Between hinge and motor, each arm of our 4 kg hexacopter is one straight member. Positions are from the hinge pivot, along the arm.

A metal sleeve takes it from 8 to 28.5 mm in a 16.05 mm round bore, with a level 2 mm cross pin at 16.5 mm. The motor's axis is at 228.7 mm. Two clamps with 16 mm round seats, each 5 mm wide, sit 21 mm to either side of it; each has a 2.5 mm peg from above and one from below, 1.3 mm high, to keep the motor upright.

The rated lift is 39 N at the motor, three times full thrust. Three motor leads run along the inside. Six go on a frame that may weigh 975 g and has a tight price, and crashes will use up spares. 3,000 a year plus those.

The clamps and the leads call for a round tube of 16 mm, and spares call for something cheap: stock tube, sawn and drilled in one jig.

Phenolic laminate with a 1.5 mm wall has a section modulus of 227 mm³. The worst place is the sleeve's mouth, with 39 N x 200 mm / 227 mm³ = 34 MPa, about a third of what such tube stands. Carbon would be much stiffer, but costs several times more. At full thrust of 13 N this one bends about 2.7 mm, taking 7 GPa; that is the price of the choice.

It is 244 mm long, from the sleeve's shoulder almost to the outer clamp's far side. The 2 mm pin hole runs level, where lift hardly stresses the wall. Two 2.6 mm holes run through from top to bottom for the pegs. The 13 mm bore leaves ample room for the leads.

The model, in OpenSCAD:

```openscad
// Arm tube, stood on its inner end: z = 0 lies 8 mm out from the hinge pivot and z runs outward along the arm; on the arm, y is level and x runs between top and bottom.

$fn = 96;
eps = 0.01;

DIAGONAL = 680;
ARM_RISE = 5;
TUBE_D = 16;
TUBE_WALL = 1.5;
PEG_PLAY = 0.1;  // of a moulded peg in its tube
PIVOT_R = 113.5;
AXIS_OVER_PIVOT = 3;
TUBE_SEAT = 8;
ARM_PIN_X = 16.5;
ARM_PIN_D = 2;
ARM_TUBE_L = 244;
MOUNT_T = 1.5;
MOUNT_GAP = 22;
MOUNT_SCREW_PITCH = [42, 21];  // the heads stand clear of a 3508 motor, 42 across
CLAMP_PEG = [2.5, 1.3];  // across, high: it places the mount on the tube and keeps it level
MOUNT_TOP = MOUNT_GAP / 2 + MOUNT_T;
MOTOR_X = (DIAGONAL / 2 - PIVOT_R + (AXIS_OVER_PIVOT + MOUNT_TOP) * sin(ARM_RISE)) / cos(ARM_RISE);
PEG_HOLES = [for (i = [-1, 1]) MOTOR_X - TUBE_SEAT + i * MOUNT_SCREW_PITCH[0] / 2];

module tube(outer, wall, length) {
    difference() {
        cylinder(d = outer, h = length);
        translate([0, 0, -eps])
            cylinder(d = outer - 2 * wall, h = length + 2 * eps);
    }
}

difference() {
    tube(TUBE_D, TUBE_WALL, ARM_TUBE_L);

    translate([0, 0, ARM_PIN_X - TUBE_SEAT])
        rotate([90, 0, 0])
            cylinder(d = ARM_PIN_D, h = 2 * TUBE_D, center = true);

    for (z = PEG_HOLES)
        translate([0, 0, z])
            rotate([0, 90, 0])
                cylinder(d = CLAMP_PEG[0] + PEG_PLAY, h = 2 * TUBE_D, center = true);
}
```
